An operator teaches a dispensing robot from a hand-held unit, and this is the front half of its case, made 400 times a year. From the parting plane and the lower end, a circuit board's front face lies 4 mm up and is fixed at six points: ±28 mm across at 17 mm, and ±41 mm at 120 and 169 mm. A display, 62 x 45 mm in view, centres at 148.5 mm with its glass 11.8 mm up, and a 3 mm lamp stands at 121.5 mm; 31 keys fill four columns of 14.2 mm pitch, in four rows from 31 to 61.6 mm (12.6 x 8.6 mm each) and four from 73 to 109.9 mm (12.6 x 10.6 mm, one of them 18.6 mm wide, in the middle of the top row). A handle's neck, 40 mm wide and 4.4 mm thick, passes through the upper end, centred on the parting plane; the cable's plug, 32 mm wide, enters the lower end and reaches 3.1 mm above that plane. Self-tapping 2.9 mm screws come from the rear, and the case must bear daily handling.

There are 33 openings in the face: 31 keys, a window and a lamp hole. Cutting them in each of 400 cases would take longer than moulding the whole shell, so it is injection moulded in ABS, which is tough enough for handling.

The shell is 102 mm wide at the display and narrower at the keys, where it is gripped. It is 186 mm long and 14 mm deep. Walls of 2.2 mm, thinned to 1.8 mm by a shallow recess round the keys and display, put the inside of the face 11.8 mm up, exactly on the display's glass. The sides have 2 degrees of draft.

Key openings are 0.3 mm larger than the keys, which leaves bars at least 1.3 mm wide between them. Six posts reach down to the board's face. Their tapered 2.3 mm pilot holes, 7.5 mm deep, take the tapping screws, so the same screws hold board and case. A rebate 1.6 mm deep round the rim locates the rear half. Two notches in the rim, 2.25 and 3.4 mm deep, let the handle's neck and the plug through.

CAD program (build123d, mm):

```python
"""Pendant front."""

import math
from functools import cache
from build123d import *

UP = (0, 0, 1)
RIGHT = (1, 0, 0)
BACK = (0, 1, 0)
BOTH = (-1, 1)
PENDANT_T = 14
PENDANT_L = 186
PENDANT_R = 6
PENDANT_OUTLINE = ((26, 0, 60), (39.5, 2, 10), (38, 82, 40), (51, 111, 18), (51, 182.5, 10), (28, PENDANT_L, 30))
PENDANT_WALL, PENDANT_DRAFT = 2.2, 2
SCREEN, SCREEN_Y, KEY_PITCH, PILOT_LAMP = (62, 45), 148.5, 14.2, (3, 121.5)
TALL_ROWS, LOW_ROWS = [73 + 12.3 * k for k in range(4)], [31 + 10.2 * k for k in range(4)]
TALL_KEY, LOW_KEY, WIDE_KEY = (12.6, 10.6), (12.6, 8.6), (18.6, 10.6)
KEY_COLUMNS = [KEY_PITCH * (k - 1.5) for k in range(4)]
PENDANT_POSTS = [(s * x, y) for s in BOTH for x, y in ((28, 17), (41, 120), (41, 169))]
PENDANT_BOARD_Z = 4
PLUG_SEAT = (6, -3.9)
HANDLE_T = 4.4
HANDLE_NECK = 40


def facing(point, way):
    """A place whose +z points along way."""
    return Plane(origin=point, z_dir=way).location


def mirrored(half):
    """A whole outline from its right half."""
    return [*half, *((-p[0], *p[1:]) for p in reversed(half))]


def outline(points, *holes):
    """A sketch through (x, y) corners; a third number rounds that corner."""
    with BuildSketch() as sketch:
        Polygon(*(p[:2] for p in points), align=None)
        for radius in sorted({p[2] for p in points if len(p) > 2}):
            corners = [p[:2] for p in points if p[2:] == (radius,)]
            fillet([v for v in sketch.vertices() if any(math.dist(c, (v.X, v.Y)) < 1e-6 for c in corners)], radius)
        for hole in holes:
            add(outline(hole), mode=Mode.SUBTRACT)
    return sketch.sketch


def pads(spots, w, h, r=0):
    """A sketch of rounded rectangles; slots where r is half the smaller side."""
    with BuildSketch() as sketch:
        with Locations(*spots):
            if 2 * r >= min(w, h):
                SlotOverall(max(w, h), min(w, h), rotation=90 * (h > w))
            elif r:
                RectangleRounded(w, h, r)
            else:
                Rectangle(w, h)
    return sketch.sketch


def slab(sketch, axis, start, end, mode=Mode.ADD, taper=0):
    """Extrudes a sketch along x (drawn in y, z), y (drawn in x, z) or z."""
    plane = {"x": Plane.YZ.offset(start), "y": Plane.XZ.offset(-start), "z": Plane.XY.offset(start)}[axis]
    way = Vector({"x": RIGHT, "y": BACK, "z": UP}[axis]) * math.copysign(1, end - start)
    faces = [f if f.normal_at().dot(way) > 0 else -f for f in (plane * sketch).faces()]
    extrude(faces, amount=abs(end - start), taper=taper, mode=mode)


def block(x0, x1, y0, y1, z0, z1, mode=Mode.ADD):
    with Locations(((x0 + x1) / 2, (y0 + y1) / 2, (z0 + z1) / 2)):
        Box(abs(x1 - x0), abs(y1 - y0), abs(z1 - z0), mode=mode)


def boss(points, way, d, length, mode=Mode.ADD, tip=None):
    with Locations(*(facing(p, way) for p in points)):
        if tip is None:
            Cylinder(d / 2, length, align=(Align.CENTER, Align.CENTER, Align.MIN), mode=mode)
        else:
            Cone(d / 2, tip / 2, length, align=(Align.CENTER, Align.CENTER, Align.MIN), mode=mode)


def drill(points, way, d, depth):
    boss(points, way, d, depth, Mode.SUBTRACT)


KEYS = {"Digit key": [(x, y) for x in KEY_COLUMNS[:3] for y in LOW_ROWS],
        "Function key": [(KEY_COLUMNS[3], y) for y in LOW_ROWS],
        "Jog key": [(x, y) for x in KEY_COLUMNS[:3] for y in TALL_ROWS[:3] if (x, y) != (KEY_COLUMNS[1], TALL_ROWS[1])],
        "Speed key": [(KEY_COLUMNS[1], TALL_ROWS[1])],
        "Run key": [(KEY_COLUMNS[3], y) for y in TALL_ROWS[1:3]],
        "Halt key": [(KEY_COLUMNS[3], TALL_ROWS[0])],
        "Page key": [(x, TALL_ROWS[3]) for x in KEY_COLUMNS[::3]],
        "Enter key": [(0, TALL_ROWS[3])]}
KEY_SIZES = {name: LOW_KEY if name in ("Digit key", "Function key") else WIDE_KEY if name == "Enter key" else TALL_KEY for name in KEYS}


def pendant_outline(inset=0):
    with BuildSketch() as sketch:
        add(outline(mirrored(PENDANT_OUTLINE)))
        if inset:
            offset(amount=-inset)
    return sketch.sketch


@cache
def pendant_dome(side, inset=0):
    """The outside of the front (1) or rear (-1) shell, or with an inset the room in it."""
    with BuildPart() as dome:
        slab(pendant_outline(inset), "z", 0, side * (PENDANT_T - inset), taper=PENDANT_DRAFT)
        fillet(dome.faces().sort_by(Axis.Z)[-1 if side > 0 else 0].edges(), PENDANT_R - inset)
    return dome.part


def pendant_notches(side):
    """Openings in the rim for the handle and the plug."""
    block(-HANDLE_NECK / 2 - 0.1, HANDLE_NECK / 2 + 0.1, PENDANT_L - 4, PENDANT_L + 1, -HANDLE_T / 2 - 0.05, HANDLE_T / 2 + 0.05, Mode.SUBTRACT)
    edge = PLUG_SEAT[1] + side * 7.3
    slab(outline(mirrored([(17, -2 * side), (16.5, edge)])), "y", -1, PLUG_SEAT[0] + 2, Mode.SUBTRACT)


def pendant_front_skin():
    with BuildPart() as skin:
        add(pendant_dome(1))
        slab(outline(mirrored([(30.5, 23.5, 2), (30.5, 119, 2), (38, 119, 3), (38, 176, 3)])), "z", PENDANT_T - 0.4, PENDANT_T, Mode.SUBTRACT)
    return skin.part


ceiling = PENDANT_T - PENDANT_WALL
with BuildPart() as shell:
    add(pendant_front_skin())
    add(pendant_dome(1, PENDANT_WALL), mode=Mode.SUBTRACT)
    slab(pendant_outline(PENDANT_WALL / 2 - 0.05), "z", 0, 1.6, Mode.SUBTRACT)
    boss([(x, y, PENDANT_BOARD_Z) for x, y in PENDANT_POSTS], UP, 5.8, ceiling - PENDANT_BOARD_Z + 0.5, tip=6.1)
    boss([(x, y, PENDANT_BOARD_Z) for x, y in PENDANT_POSTS], UP, 2.3, ceiling - PENDANT_BOARD_Z - 0.3, Mode.SUBTRACT, tip=2.15)
    slab(pads([(0, SCREEN_Y)], *SCREEN, 2), "z", ceiling, PENDANT_T, Mode.SUBTRACT)
    drill([(0, PILOT_LAMP[1], ceiling)], UP, PILOT_LAMP[0], PENDANT_WALL)
    for name, spots in KEYS.items():
        slab(pads(spots, KEY_SIZES[name][0] + 0.3, KEY_SIZES[name][1] + 0.3, 1.65), "z", ceiling, PENDANT_T, Mode.SUBTRACT)
    pendant_notches(1)

result = shell.part
```
